This arm carries an AGV's drive wheel at one end and a caster at the other, and rocks 2.5° each way between them. One design must serve both sides; 400 a year.

Datum: wheel axle, arm's mid-plane.

- Gearhead: 70 mm pilot, six M5 threads on an 82 mm circle.
- Pivot: a welded 44 mm tube, 170 mm behind and 10 mm below.
- Caster: a welded 76 mm square plate, centred 300 mm behind, its top 2 mm above the axle.
- Stops meet the upper edge 70 and 244 mm behind; it must be 42 mm above the axle there.
- The floor plate lies 47 mm below the axle, open from 140 mm behind to 75 mm ahead.

Worst loads: 2.9 kN up at the wheel, 37 mm outboard, against the front stop; 1.6 kN up at the caster, up to 320 mm behind, against the rear one.

Everything the arm joins lies in or near one plane, so a single plate can do it: 12 mm S235, laser-cut, then bored for the gearhead. Both faces of the 70 mm seat get a lead-in, so the same arm fits left or right.

A 50 mm radius round the axle leaves 15 mm of steel outside the seat. The pivot's eye has a 32 mm radius, which clears the floor plate by 5 mm. The lower edge is the line touching both. The upper edge runs straight at 42 mm for the two stops, then falls toward the tip.

At the front stop the arm is 89 mm deep. The wheel's load bends it to 13 MPa, and its 37 mm offset twists it to about 27 MPa. Behind the pivot it narrows to 40 mm to pass over the caster's plate. There 1.6 kN acting 76 mm past the rear stop gives 38 MPa.

The part in CadQuery (millimetres):

```python
"""Swing arm. The origin lies in the arm's mid-plane, on the ground 80 mm below the wheel axle; x runs ahead, y up."""

import math
import cadquery as cq

FRAME_T, BAR_T = 6, 8
OUTRIGGER_Y = 241
CASTER_Y = 300
CASTER_H = 74
CASTER_SEAT = 76
WHEEL_D = 160
AXLE_Z = WHEEL_D / 2
ARM_T = 12
ARM_BOSS_R = 50
ARM_EYE_R = 32
TAIL_Z, TAIL_H, TAIL_TIP_H = CASTER_H + BAR_T, 40, 16
PIVOT_Y = -170
PIVOT_Z = 70
PIVOT_TUBE_D = 44
GEARHEAD_D = 70
GEARHEAD_PCD = 82
CLEAR = {3: 3.4, 4: 4.5, 5: 5.5, 6: 6.6, 8: 9, 10: 11}


axle, pivot = cq.Vector(0, AXLE_Z), cq.Vector(PIVOT_Y, PIVOT_Z)
way, lean = (pivot - axle).normalized(), math.asin((ARM_BOSS_R - ARM_EYE_R) / (pivot - axle).Length)
belly = way * math.sin(lean) + cq.Vector(-way.y, way.x) * math.cos(lean)  # square to the line that touches boss and eye from below
heel = pivot - cq.Vector(1, 1).normalized() * ARM_EYE_R  # from here the lower edge rises to the tail at 45 degrees
tip, back = -CASTER_Y - CASTER_SEAT / 2 + FRAME_T, TAIL_Z + TAIL_H
boss_foot, eye_foot = axle + belly * ARM_BOSS_R, pivot + belly * ARM_EYE_R
boss_back = -math.sqrt(ARM_BOSS_R**2 - (back - AXLE_Z) ** 2)  # where the boss runs into the back

part = (
    cq.Workplane("XY")
    .moveTo(boss_foot.x, boss_foot.y)
    .threePointArc((ARM_BOSS_R, AXLE_Z), (boss_back, back))
    .lineTo(-OUTRIGGER_Y - 15, back)
    .lineTo(tip, TAIL_Z + TAIL_TIP_H)
    .lineTo(tip, TAIL_Z)
    .lineTo(heel.x + heel.y - TAIL_Z, TAIL_Z)
    .lineTo(heel.x, heel.y)
    .tangentArcPoint((eye_foot.x, eye_foot.y), relative=False)
    .close()
    .extrude(ARM_T / 2, both=True)
)

axle_face = cq.Workplane("XY", origin=(0, AXLE_Z, ARM_T / 2))
pivot_face = cq.Workplane("XY", origin=(PIVOT_Y, PIVOT_Z, ARM_T / 2))
part = part.copyWorkplane(axle_face).hole(GEARHEAD_D)
part = part.edges("%CIRCLE").filter(lambda e: abs(e.radius() - GEARHEAD_D / 2) < 0.01).chamfer(0.5)
part = part.copyWorkplane(pivot_face).hole(PIVOT_TUBE_D + 0.3)
part = part.copyWorkplane(axle_face).polarArray(GEARHEAD_PCD / 2, 0, 360, 6).hole(CLEAR[5])

result = part
```
